Drills with Morse 2 shanks (DIN 228) must fit straight into this drill press spindle. Their tang is 6.3 mm thick and ends 75 mm above the nose. All heights z are in mm from the nose, with the spindle raised.

The spindle runs in a 6005 bearing at z 14 to 26 and a 6201 at z 143 to 153. Both sit in a quill that is bored 25 between them and has a window for a drift at z 59 to 89. The quill feeds 60 down.

The drive comes from a sleeve that turns but does not slide. Its internal splines, for four ribs 5 wide on a 12 diameter, lie at z 161 to 187. The belt lid's inside is at z 253.

Expect 1,000 N of thrust, 11.4 N m at the lowest speed, 22.8 N m there when a drill jams and the motor gives its peak torque, and up to 2,510 rpm. We build 10,000 a year.

A taper socket below, two bearing seats and a sliding spline above set the shape. I turn the spindle from C45, mill splines and drift slot, harden it by induction against wear and grind journals and socket.

The steps only get smaller from the 30 mm nose upward, so both bearings go on from the splined end. The nose's shoulder passes the thrust to the lower bearing, and a circlip holds the upper one. Round the socket the wall is thinnest at the lower journal's relief, at 3.4 mm.

The 6.6 mm wide drift slot runs from 62 to 86 mm, which leaves 11 mm above the tang.

The length of 247 mm follows from the stroke: 187 + 60 mm keeps the sleeve's splines filled at full feed, and the raised end still clears the lid by 6 mm. Counting only the splines' 7.9 mm core, 11.4 N m gives 16 x 11,400 / (π x 7.9³) = 118 MPa. A jammed drill's 22.8 N m doubles that to 236 MPa, and normalised C45 yields in shear at about 0.58 x 305 = 177 MPa. So the hardening must also reach 1.5 mm under the splines' roots, where the stress has fallen to 236 x 2.45 / 3.95 = 146 MPa.

CAD program (OpenSCAD, mm):

```openscad
// Spindle. Morse 2 socket and drift slot below, four splines above. Origin: the nose

$fn = 96;
eps = 0.01;

PRESS = 0.02;
BEARING_FIT = 0.01;
LEAD_IN = 0.5;
CENTRE_HOLE = 4;
CENTRE_DEPTH = CENTRE_HOLE / 2 / tan(30);
B6201 = [12, 32, 10];
B6005 = [25, 47, 12];
SHAFT_CLIP = [11.5, 16, 1];
CLIP_PLAY = 0.1;
MT2_D = 17.78;
MT2_SOCKET = 67;
TAPER = 0.05;
PAD_Z = 42;
NOSE_Z = PAD_Z + 524;
QUILL_Z = 580;
QUILL_L = 139;
SPINDLE_NOSE_D = 30;
SPINDLE_BODY = [23.5, 92];
SPINDLE_NECK = 16;
SPINDLE_L = 247;
SPLINE_W = 5;
DRIFT = [62, 86];
DRIFT_W = 6.6;
NOSE_L = QUILL_Z - NOSE_Z;
SPINDLE_CLIP = QUILL_Z + QUILL_L - NOSE_Z;
SPINDLE_RELIEFS = [[B6005[0], NOSE_L], [B6201[0], SPINDLE_CLIP - B6201[2]]];
SPINDLE_RELIEF_W = 2.5;
SPINDLE_RELIEF_R = 0.6;
SPLINE_D = 11.8;
SPLINE_FROM = SPINDLE_CLIP + 3.5;
SPLINE_CUTTER = 8;
SPLINE_ROOT = 1;

// The (radius, z) corners of a shaft that gets thinner upwards; each step is a diameter
// and the z at which it ends. Lead chamfers its ends, edge its shoulders.
function shaft_profile(start, steps, lead = LEAD_IN, edge = 0) =
    let (last = steps[len(steps) - 1])
    [
        [0, start],
        [steps[0][0] / 2 - lead, start],
        [steps[0][0] / 2, start + lead],
        for (k = [0 : len(steps) - 2])
            let (
                a = steps[k][0] / 2,
                b = steps[k + 1][0] / 2,
                z = steps[k][1],
                c = min(edge, a - b)
            )
            each [
                [a, z - c],
                [a - c, z],
                if (a - c > b + 1e-6) [b, z]
            ],
        [last[0] / 2, last[1] - lead],
        [last[0] / 2 - lead, last[1]],
        [0, last[1]]
    ];

// The profile of a groove round z, down to a diameter; its bottom corners may be rounded.
module neck(d, zs, r = 0) {
    hull() {
        translate([d / 2 + r, zs[0]])
            square([d, zs[1] - zs[0]]);
        if (r > 0)
            for (z = [zs[0] + r, zs[1] - r])
                translate([d / 2 + r, z])
                    circle(r);
    }
}

module centre_hole() {
    polygon([
        [-eps, SPINDLE_L - CENTRE_DEPTH],
        [0, SPINDLE_L - CENTRE_DEPTH],
        [CENTRE_HOLE / 2 + eps * tan(30), SPINDLE_L + eps],
        [-eps, SPINDLE_L + eps]
    ]);
}

// Nose, lower journal, body, neck, upper journal and splined end.
module spindle_profile() {
    polygon(shaft_profile(0, [
        [SPINDLE_NOSE_D, NOSE_L],
        [B6005[0] + BEARING_FIT, NOSE_L + B6005[2]],
        SPINDLE_BODY,
        [SPINDLE_NECK, SPINDLE_CLIP - B6201[2]],
        [B6201[0] + BEARING_FIT, SPINDLE_CLIP],
        [SPLINE_D, SPINDLE_L]
    ], edge = 0.3));
}

// The socket, from its mouth to its floor.
module morse_socket() {
    polygon([
        [-eps, -eps],
        for (z = [-eps, MT2_SOCKET]) [(MT2_D - PRESS - TAPER * z) / 2, z],
        [-eps, MT2_SOCKET]
    ]);
}

module drift_slot() {
    hull()
        for (z = [DRIFT[0] + DRIFT_W / 2, DRIFT[1] - DRIFT_W / 2])
            translate([0, 0, z])
                rotate([0, 90, 0])
                    cylinder(d = DRIFT_W, h = 2 * SPINDLE_NOSE_D, center = true);
}

// A round cutter that stands on z, with its bottom edge rounded.
module spline_cutter() {
    rotate_extrude()
        hull() {
            square([SPLINE_CUTTER / 2 - SPLINE_ROOT, SPLINE_D]);
            translate([0, SPLINE_ROOT])
                square([SPLINE_CUTTER / 2, SPLINE_D - SPLINE_ROOT]);
            translate([SPLINE_CUTTER / 2 - SPLINE_ROOT, SPLINE_ROOT])
                circle(SPLINE_ROOT);
        }
}

module flutes() {
    for (side = [0, 1], y = [-1, 1] * (SPLINE_W + SPLINE_CUTTER) / 2)
        mirror([side, 0, 0])
            hull()
                for (z = [SPLINE_FROM + SPLINE_CUTTER / 2, SPINDLE_L])
                    translate([SPLINE_W / 2, y, z])
                        rotate([0, 90, 0])
                            spline_cutter();
}

module spindle() {
    difference() {
        rotate_extrude()
            difference() {
                spindle_profile();
                for (relief = SPINDLE_RELIEFS)
                    neck(relief[0] - 2 * SPINDLE_RELIEF_R,
                         [relief[1], relief[1] + SPINDLE_RELIEF_W], SPINDLE_RELIEF_R);
                neck(SHAFT_CLIP[0], [SPINDLE_CLIP, SPINDLE_CLIP + SHAFT_CLIP[2] + CLIP_PLAY]);
                morse_socket();
                centre_hole();
            }
        drift_slot();
        flutes();
    }
}

spindle();
```
